A vehicle's drive frame hangs on an upright column that slides 24 mm and swivels 90° each way. Datum: the axis of the pivot pin in its foot; heights upward.

- Pin: 15.95 mm, lengthwise, locked from below; foot between bush faces 28.5 mm apart and 23 mm across, ending at most 20 mm below the pin.
- Guide bushes: bore 32.02 mm, at 70-90 and 104-124 mm.
- Swivel stop: 10 mm cross pin at 39.5 mm, parallel to the pivot pin.
- Lift disc: bore 27.1 mm, underside at 160 mm, 4.5 mm thick under an M27 x 1.5 nut 10 mm high.
- Spring: 20 mm diameter, inside the column, on a thrust bearing 18 mm across whose underside is at 82.5 mm; the bearing's 12 mm clip and pilot reach 2.5 mm below that.
- Loads: 2.0 kN sideways at the pivot, 33 N m of swivel, 1060 N up on the disc 33 mm off axis.
- Dusty; 400 a year.

Sliding and swivelling in dust call for a hard, smooth journal. The shaft is turned from C45, induction hardened, ground to 31.92 mm and hard chromed to 31.95, which leaves 0.07 mm in the bushes.

The spring sets the inside: a 20.5 mm bore down to the thrust bearing, then a 13 mm pocket 3.5 mm deep for the clip. Sideways load bends the shaft at the lower bush with 2000 N x 80 mm = 160 N m, about 60 MPa even at the bored section. At the thread the wall is 2.3 mm. If the thread took the whole 1060 N x 33 mm from the disc, it would see about 40 MPa in bending.

The shoulder at 160 mm seats the disc, with a 0.5 mm root radius. The foot has flats 28 mm apart, a 16 mm cross hole and an M8 thread from below for a set screw on the pin. The stop pin's hole is 0.02 mm under size, so the pin presses in.

The model, in build123d:

```python
"""Column shaft, foot down.

The solid starts at z = 0, 18 mm below the pivot pin's axis. The levels set before the functions
count from the floor, 40 mm below that axis.
"""

from build123d import *

EDGE = 0.5                                  # lead-in on shaft ends and bores
RUN = 0.05                                  # running clearance, taken off the shaft
DOWEL_FIT = 0.02                            # dowel holes are reamed so much under to press, or over to slip
PIVOT_Z = 40
PIVOT_D = 16
SHAFT_D, SHAFT_BOTTOM, SHOULDER_R = 32, 22, 0.5
CHROME = 0.015                              # hard chrome on the journal
JOURNAL_D = SHAFT_D - RUN - 2 * CHROME
FOOT_FLATS = 28
FOOT_H = 32
STOP_PIN_D = 10
STOP_PIN_Z = 79.5
DISC_Z = 200
DISC_T = 8.5
RECESS_DEPTH = 4
NUT_THREAD = 27
NUT_H = 10
NUT_Z = DISC_Z + DISC_T - RECESS_DEPTH
SHAFT_TOP = NUT_Z + NUT_H
SPRING_FITTED = 112                         # 319 N down, 515 N riding, 858 N lifted, 907 N on the stop
SPRING_BORE = 20.5
THRUST_H = 5.5
SEAT_T = 3
CLIP_ROOM = (13, 3.5)
PLATE = 4
HOOD_TOP = 253
CUP_H = 9
CUP_DEPTH = 3
CUP_Z = HOOD_TOP - PLATE - CUP_H
SPRING_Z = CUP_Z + CUP_DEPTH - SPRING_FITTED
THRUST_Z = SPRING_Z - SEAT_T - THRUST_H


def rounded(corners, plane=Plane.XY):
    """An outline through corners (x, y) or (x, y, radius)."""
    with BuildSketch() as sketch:
        with BuildLine():
            Polyline([c[:2] for c in corners], close=True)
        make_face()
        for x, y, radius in (c for c in corners if len(c) == 3):
            fillet(sketch.vertices().sort_by_distance((x, y, 0))[0], radius)
    face = sketch.sketch.face()
    return plane * (face if face.normal_at().Z > 0 else -face)


def contour(steps, edge=EDGE, inside=False):
    """Points (r, z) along turned steps [(diameter, end)] that begin at z = 0, with each proud corner chamfered."""
    way, points = (1 if inside else -1), []
    for k, (d, end) in enumerate(steps):
        start = steps[k - 1][1] if k else 0
        proud = [d > 0 and (not 0 <= n < len(steps) or way * (steps[n][0] - d) > 2 * edge) for n in (k - 1, k + 1)]
        points += [(d / 2 + way * edge, start), (d / 2, start + edge)] if proud[0] else [(d / 2, start)]
        points += [(d / 2, end - edge), (d / 2 + way * edge, end)] if proud[1] else [(d / 2, end)]
    return points


def section(outside, bore=None, edge=EDGE):
    """The half section of a turned piece."""
    bore = bore or [(0, outside[-1][1])]
    return rounded(contour(outside, edge) + contour(bore, edge, inside=True)[::-1], Plane.XZ)


def mouth(at, out=(0, 0, 1)):
    return Plane(at, z_dir=out)


SHAFT_L, SHOULDER_Z = SHAFT_TOP - SHAFT_BOTTOM, DISC_Z - SHAFT_BOTTOM
SHAFT = [(JOURNAL_D, SHOULDER_Z), (NUT_THREAD, SHAFT_L)]
BORE_FLOOR = THRUST_Z - SHAFT_BOTTOM
SHAFT_BORE = [(0, BORE_FLOOR), (SPRING_BORE, SHAFT_L)]

with BuildPart() as shaft:
    revolve(section(SHAFT, SHAFT_BORE), Axis.Z)
    fillet(shaft.edges().filter_by(GeomType.CIRCLE).sort_by_distance((NUT_THREAD / 2, 0, SHOULDER_Z))[0], SHOULDER_R)
    with Locations((0, 0, BORE_FLOOR)):
        Hole(CLIP_ROOM[0] / 2, CLIP_ROOM[1])
    with BuildSketch():                             # flats for the pivot bushes
        with PolarLocations(FOOT_FLATS / 2, 2):
            Rectangle(SHAFT_D, SHAFT_D, align=(Align.MIN, Align.CENTER))
    extrude(amount=FOOT_H, mode=Mode.SUBTRACT)
    with BuildSketch(Plane.YZ):
        with Locations((0, PIVOT_Z - SHAFT_BOTTOM)):
            Circle(PIVOT_D / 2)
        with Locations((0, STOP_PIN_Z - SHAFT_BOTTOM)):
            Circle((STOP_PIN_D - DOWEL_FIT) / 2)
    extrude(amount=SHAFT_D, both=True, mode=Mode.SUBTRACT)
    with Locations(mouth((0, 0, 0), (0, 0, -1))):   # M8 set screw on the pivot pin
        Hole(8 / 2, PIVOT_Z - SHAFT_BOTTOM)

result = shaft.part
```
